- Carries a mobile robot's electronics, about 3 kg. Datum: centre, x forward, mm.
- M8 posts clamp it from both faces at (±155, ±155).
- On top, all M3: computer (140, 0), 80 × 154; driver (−32, 0), 60 × 150; converter (−125, 78), 44 × 88; boards (0, ±174), each 3 × 2 screws at 75 × 90 pitch; speaker (−170, −85), 42 square, basket 47 across.
- Stair sensors' brackets, M3: (213, 0), (205, 0), (217, ±48), (211, ±53). The sensors enter from the front.
- Below: camera bracket, M3 (206, ±20).
- Cable grommets, 20 mm holes: (0, ±104), (180, 120), (−195, 90), (208, 98), (135, −112), (−120, −120). A 22 mm hose at (−170, 0).
- Room: 510 circle. Sensor aim must hold. 200 a year.

Thirty-six small threads decide this plate. In 3 mm steel an M3 thread has six turns, so everything screws straight in, without nuts that nobody could reach once the shelf is fitted. A 2 mm sheet would give only four.

Stiffness follows easily: the electronics' 30 N and the plate's own 42 N, spread between posts 310 mm apart, sag it by about 0.12 mm, which doesn't disturb the sensors' aim. The robot's upper weight passes from post to post and only squeezes the shelf.

It is a laser-cut disc of 490 mm, tapped in a jig and zinc plated. The front is cut flat at x 240, where the stair sensors slide in. The hose gets a 24 mm hole and the speaker's basket one of 48 mm.

The part in build123d (millimetres):

```python
"""Shelf."""

from build123d import *

UP = (Align.CENTER, Align.CENTER, Align.MIN)
SIDES = (1, -1)  # left, right
CORNERS = [(1, 1), (1, -1), (-1, 1), (-1, -1)]
CLEAR = {3: 3.4, 4: 4.5, 5: 5.5, 6: 6.6, 8: 9}  # clearance holes, ISO 273 medium


def square(x, y, about=(0, 0)):
    """Four points, x and y to each side of a centre."""
    return [(about[0] + i * x, about[1] + j * y) for i, j in CORNERS]


CASTOR_H = 70
FLOOR_T = 6
SHELF_R = 245
SHELF_FRONT = 240
SHELF_T = 3
POST_L = 158
POSTS = square(155, 155)
FLOOR_TOP = CASTOR_H + FLOOR_T
SHELF_Z = FLOOR_TOP + POST_L
SHELF_TOP = SHELF_Z + SHELF_T
CLIFF_X = 228
CLIFF_Y = 38
CLIFF_SPLAY = 42
CLIFF_SCREW_XS = (-15, -23)
CLIFF_BRACKETS = [Pos(CLIFF_X, k * CLIFF_Y, SHELF_TOP) * Rot(0, 0, -k * CLIFF_SPLAY) for k in (1, 0, -1)]
COMPUTER_AT = (140, 0)
COMPUTER_SCREWS = (40, 77)
DRIVER_AT = (-32, 0)
DRIVER_SCREWS = (30, 75)
CONVERTER_AT = (-125, 78)
CONVERTER_SCREWS = (22, 44)
SPEAKER_AT = (-170, -85)
SPEAKER_CUT = 48
SPEAKER_SCREWS = 21
CAMERA_X = 224
CAMERA_SCREWS = [(CAMERA_X - 18, side * 20) for side in SIDES]
BOARD_EDGE = 5
POWER_AT = (0, 174)
POWER_SIZE = (160, 100)
CONTROL_AT, CONTROL_SIZE = (0, -174), (160, 100)
SHELF_GROMMET = (20, 15)
SHELF_WAYS = {"left": (0, 104), "right": (0, -104), "battery": (180, 120), "charge": (-195, 90), "camera": (208, 98), "front": (135, -112), "rear": (-120, -120)}
DRAIN_AT = (-170, 0)
WASTE_D = 22


def drill_through(holes, plane=Plane.XY):
    """Cuts holes, given as {diameter: points}, through the part that is being built."""
    for d, points in holes.items():
        if points:
            with Locations(*[plane.location * Pos(*point) for point in points]):
                Hole(d / 2)


def board_screws(size, about=(0, 0)):
    return [(about[0] + i * (size[0] / 2 - BOARD_EDGE), about[1] + j * (size[1] / 2 - BOARD_EDGE)) for i in (-1, 0, 1) for j in SIDES]


UNIT_SCREWS = [*square(*COMPUTER_SCREWS, COMPUTER_AT), *square(*DRIVER_SCREWS, DRIVER_AT), *square(*CONVERTER_SCREWS, CONVERTER_AT)]
BOARD_SCREWS = [*board_screws(POWER_SIZE, POWER_AT), *board_screws(CONTROL_SIZE, CONTROL_AT)]
SPEAKER_HOLES = square(SPEAKER_SCREWS, SPEAKER_SCREWS, SPEAKER_AT)
CLIFF_SCREWS = [tuple((bracket * Pos(x, 0, 0)).position)[:2] for bracket in CLIFF_BRACKETS for x in CLIFF_SCREW_XS]
SHELF_TAPS = {3: UNIT_SCREWS + CAMERA_SCREWS + CLIFF_SCREWS + BOARD_SCREWS + SPEAKER_HOLES}

with BuildPart() as shelf:
    Cylinder(SHELF_R, SHELF_T, align=UP)
    split(bisect_by=Plane.YZ.offset(SHELF_FRONT), keep=Keep.BOTTOM)  # the cliff sensors slide past this flat into their brackets
    drill_through({CLEAR[8]: POSTS, SHELF_GROMMET[0]: [*SHELF_WAYS.values()], WASTE_D + 2: [DRAIN_AT], SPEAKER_CUT: [SPEAKER_AT]})
    drill_through(SHELF_TAPS)

result = shelf.part
```
